**Rudder for a 13 kg drone, 40 a year**

Datum: the upright hinge axis, at the height where the space for the rudder begins.

- The fin ends in a flat face 8 mm ahead of the axis. Its lowest 46 mm are the fuselage's oval end, up to 17 mm wide; above that it is 13 mm thick, and 15 mm at the top.
- Two lugs, 3 mm thick, reach back to the axis at 12 and 135 mm up; their round ends stand 3.2 mm behind it. Each takes a 2 mm pin, 20 mm long.
- A 2 mm thick horn is bonded in at 105 mm up; its root is 10 mm wide, from 2 to 12 mm behind the axis, and reaches 1.5 mm past the middle to the left, and its eye stands 19 mm to the right of the axis.
- Room: 150 mm high. A propeller turns 100 mm behind the axis.
- At least 80 cm² behind the axis.
- Travel 25° each way. Air load about 4 N at 27 m/s; a stalled servo pulls the horn with 53 N.
- It must be light, and water must drain.

The air load is small; the horn and the pins set the structure. I print the rudder in one piece in PA12 powder, 147 mm high and 60 mm from axis to trailing edge, which gives 88 cm².

The nose is round about the hinge axis with a 6 mm radius, so the 2 mm gap to the fin stays the same at every angle. Flat flanks run back to an edge 2 mm thick.

The walls are about 1 mm and the inside is hollow. Behind the nose the hollow is open at both ends, which lets out powder and, later, water. The nose stays solid for 26 mm at each end, where the pins slide in lengthwise and are glued. Slots of 3.6 mm leave the lugs 0.3 mm on each side.

At the horn a solid web 6 mm wide joins both flanks. The horn's slot is sunk into it, so the servo's 53 N doesn't land on a thin wall.

The part in build123d (millimetres):

```python
"""Rudder, drawn where it stands in the aircraft: x to the right, y forward, z up.

The brief's datum lies at x = 0, y = -1298, z = 184.
"""

import math
from functools import cache
from build123d import *

SKIN = 0.9
BOND = 0.15
SEAT = 0.1  # glue line round tubes, pins and plugs
PLAY = 0.3  # between pieces that part in the field
ROOT_X = 100
WING_LE, WING_TE, LE_SWEEP, TE_SWEEP = 428, 716, 0.098, -0.037
WING_TIP = [(1100, 0, 0, 0, 1), (1125, 0, 0, 0, 1), (1160, 2, 2, 3, 1), (1190, 11, 6, 12, 0.95), (1215, 29, 12, 23, 0.85),
            (1235, 55, 19, 35, 0.65), (1245, 82, 24, 42, 0.4), (1250, 115, 27, 46, 0.15)]
SECTIONS = {"wing": (0.082, 0.036, 0.01), "tail": (0.046, 0.046, 0)}  # depth above and below the chord, rear camber
TAIL_LE, TAIL_TE, TAIL_LE_SWEEP, TAIL_TE_SWEEP, APEX = 1129, 1322.5, 0.372, 0.128, 28
TAIL_TIP = [(300, 0, 0, 0, 1), (322, 0, 0, 0, 1), (338, 4, 2, 0, 1), (351, 21, 5, 0, 0.85), (361, 52, 8, 0, 0.55), (366, 88, 10, 0, 0.15)]
FLAPS = {"aileron": ("wing", 634, 1123), "elevator": ("tail", 43, 322)}
FLAP_CHORD = 44
AILERON_SPLIT = 878  # printed in two lengths
LUG_INSET = 12
HORN_AT = {"aileron": 215, "elevator": 62, "rudder": 105}  # along the hinge
RUDDER_S, RUDDER_CHORD, RUDDER_Z = 1298, 60, (184, 331)
CUT = Mode.SUBTRACT
X, Y, Z = Vector(1, 0, 0), Vector(0, 1, 0), Vector(0, 0, 1)


def at(x, s, z):
    return Vector(x, -s, z)


def facing(point, way, across=None):
    return Plane(point, x_dir=across, z_dir=way).location


def block(x0=-2000, x1=2000, s0=-2000, s1=2000, z0=-500, z1=900):
    return Solid.make_box(x1 - x0, s1 - s0, z1 - z0, Plane((x0, -s1, z0)))


def slab(x0, x1, y0, y1, z0, z1):
    return block(x0, x1, -y1, -y0, z0, z1)


def rod(a, b, d):
    a, b = Vector(a), Vector(b)
    return Solid.make_cylinder(d / 2, (b - a).length, Plane(a, z_dir=b - a))


def curve(rows, v):
    """The other columns at v, on smooth curves through the rows that never overshoot them."""
    steps = [b[0] - a[0] for a, b in zip(rows, rows[1:])]
    rates = [[(q - p) / h for p, q in zip(a[1:], b[1:])] for a, b, h in zip(rows, rows[1:], steps)]
    slopes = [rates[0], *([3 * (g + h) / ((2 * h + g) / p + (h + 2 * g) / q) if p * q > 0 else 0 for p, q in zip(a, b)]
                          for a, b, g, h in zip(rates, rates[1:], steps, steps[1:])), rates[-1]]
    k = min(sum(row[0] <= v for row in rows[1:]), len(steps) - 1)
    h, t = steps[k], (v - rows[k][0]) / steps[k]
    return [(1 + 2 * t) * (1 - t) ** 2 * a + t * (1 - t) ** 2 * h * p + t * t * (3 - 2 * t) * b + t * t * (t - 1) * h * q
            for a, b, p, q in zip(rows[k][1:], rows[k + 1][1:], slopes[k], slopes[k + 1])]


def handed(piece, side):
    return piece if side == "right" else piece.mirror(Plane.YZ)


def naca(u):
    return 2.969 * math.sqrt(u) - 1.26 * u - 3.516 * u ** 2 + 2.843 * u ** 3 - 1.036 * u ** 4


def plan(surface, x):
    """Leading edge, trailing edge, rise and share of the thickness at x."""
    x = abs(x)
    if surface == "wing":
        front, rear, tip = WING_LE + LE_SWEEP * (x - ROOT_X), WING_TE + TE_SWEEP * (x - ROOT_X), WING_TIP
    else:
        front = TAIL_LE + TAIL_LE_SWEEP * (x + APEX * math.exp(-x / APEX))
        rear, tip = TAIL_TE + TAIL_TE_SWEEP * (x + APEX * math.exp(-x / APEX)), TAIL_TIP
    lead, trail, rise, share = curve(tip, max(x, tip[0][0]))
    return front + lead, rear + trail, rise, share


def foil_point(surface, x, u, side, grow=0):
    """A point on the inside of the upper (1) or lower (-1) skin at the share u of the chord, moved outward by grow."""
    front, rear, rise, share = plan(surface, x)
    sweep, _, climb, _ = ((b - a) for a, b in zip(plan(surface, x - 0.5), plan(surface, x + 0.5)))
    above, below, camber = SECTIONS[surface]
    nose = min(math.hypot(1, sweep), 3)
    chord = rear - front - SKIN * nose
    height = lambda v: BOND / 2 + chord * share * ((above if side > 0 else below) * naca(v) + side * camber * 4 * v * v * (1 - v))
    lean = math.atan((height(u + 1e-6) - height(u)) / 1e-6 / chord) if u else math.pi / 2
    return at(x, rear - (1 - u) * chord - grow * nose * math.sin(lean) * (u < 1), rise + side * (height(u) + grow * math.cos(lean) * math.hypot(1, climb)))


def foil_heights(surface, x, s, grow=0):
    front, rear, *_ = plan(surface, x)
    return [foil_point(surface, x, (s - front - SKIN) / (rear - front - SKIN), side, grow).Z for side in (-1, 1)]


def hinge_point(surface, x):
    """The centre of a control surface's round nose, and its radius."""
    s = plan(surface, x)[1] - FLAP_CHORD
    low, high = foil_heights(surface, x, s, SKIN)
    return at(x, s, (low + high) / 2), (high - low) / 2


@cache
def hinge(name):
    """x along the hinge from its inner end, y forward, -z toward the horn."""
    if name == "rudder":
        return facing(at(0, RUDDER_S, RUDDER_Z[0]), -X, Z)
    surface, x0, x1 = FLAPS[name]
    start, end = hinge_point(surface, x0)[0], hinge_point(surface, x1)[0]
    way = (end - start).normalized()
    return facing(start, (Z - way * way.Z).normalized(), way)


def hinge_length(name):
    return RUDDER_Z[1] - RUDDER_Z[0] if name == "rudder" else (FLAPS[name][2] - FLAPS[name][1]) / Plane(hinge(name)).x_dir.X


def horn_place(name):
    return hinge(name) * Pos(HORN_AT[name], 0, 0)


def lugs(name):
    """Each lug's distance along the hinge, and the way that its pin comes from."""
    middle = [(AILERON_SPLIT - FLAPS[name][1] - LUG_INSET, 1)] if name == "aileron" else []
    return [(LUG_INSET, -1), *middle, (hinge_length(name) - LUG_INSET, 1)]


def flap_section(centre, radius, trail, up, inset=0, start=None):
    """A round nose and two flanks that run to the trailing edge; with start, only the hollow behind that distance."""
    aft = -Y
    flanks = []
    for side in (1, -1):
        tip = trail + up * side * (SKIN + BOND / 2)
        lean = math.atan2(radius - side * (tip - centre).dot(up), (tip - centre).dot(aft))
        normal = up * side * math.cos(lean) + aft * math.sin(lean)
        root = centre + normal * (radius - inset)
        end = root + (tip - normal * inset - root) * (0.8 if inset else 1)
        flanks.append((root + (end - root).normalized() * (start or 0), end))
    (a, b), (c, d) = flanks
    nose = Edge.make_line(c, a) if start else Edge.make_three_point_arc(c, centre - aft * (radius - inset), a)
    return Wire([nose, Edge.make_line(a, b), Edge.make_line(b, d), Edge.make_line(d, c)])


def flap_body(name, a0, a1, inset=0, start=None):
    """A control surface between two distances along its hinge."""
    sections = []
    for a in (a0 + (a1 - a0) * k / 4 for k in range(5)):
        centre = (hinge(name) * Pos(a, 0, 0)).position
        if name == "rudder":
            sections.append(flap_section(centre, 6, centre - Y * RUDDER_CHORD, X, inset, start))
        else:
            surface, x0, x1 = FLAPS[name]
            r0, r1 = hinge_point(surface, x0)[1], hinge_point(surface, x1)[1]
            sections.append(flap_section(centre, r0 + (r1 - r0) * a / hinge_length(name), at(centre.X, -centre.Y + FLAP_CHORD, 0), Z, inset, start))
    return Solid.make_loft(sections)


@cache
def make_flap(name, part="whole", side="right"):
    if side == "left":
        return handed(make_flap(name, part), side)
    joint = AILERON_SPLIT - FLAPS["aileron"][1]
    a0, a1 = {"whole": (0, hinge_length(name)), "inner": (0, joint), "outer": (joint + SEAT, hinge_length(name))}[part]
    place, mine = hinge(name), [(a, way) for a, way in lugs(name) if a0 < a < a1]
    with BuildPart() as flap:
        add(flap_body(name, a0, a1))
        with BuildPart(mode=CUT):
            add(flap_body(name, a0 + (6 if part == "outer" else 26), a1 - 26, SKIN))
            add(flap_body(name, a0 + (6 if part == "outer" else -1), a1 + 1, SKIN + 0.1, 8))
            add(place * slab(HORN_AT[name] - 3, HORN_AT[name] + 3, -14, 10, -10, 10), mode=CUT)
        if part == "outer":
            add(flap_body(name, a0 - 10, a0 + 1, SKIN + 0.1 + BOND, 8 + BOND))  # spigot into the inner length
        else:
            add(horn_place(name) * slab(-1 - SEAT, 1 + SEAT, -12 - SEAT, -2 + SEAT, -10, 1.5 + SEAT), mode=CUT)
        for a, way in mine:
            add(place * slab(a - 1.5 - PLAY, a + 1.5 + PLAY, -4, 10, -10, 10), mode=CUT)
            add(place * rod((a - way * 9, 0, 0), (a + way * (LUG_INSET + 1), 0, 0), 2 + SEAT), mode=CUT)
    return flap.part


result = make_flap('rudder')
```
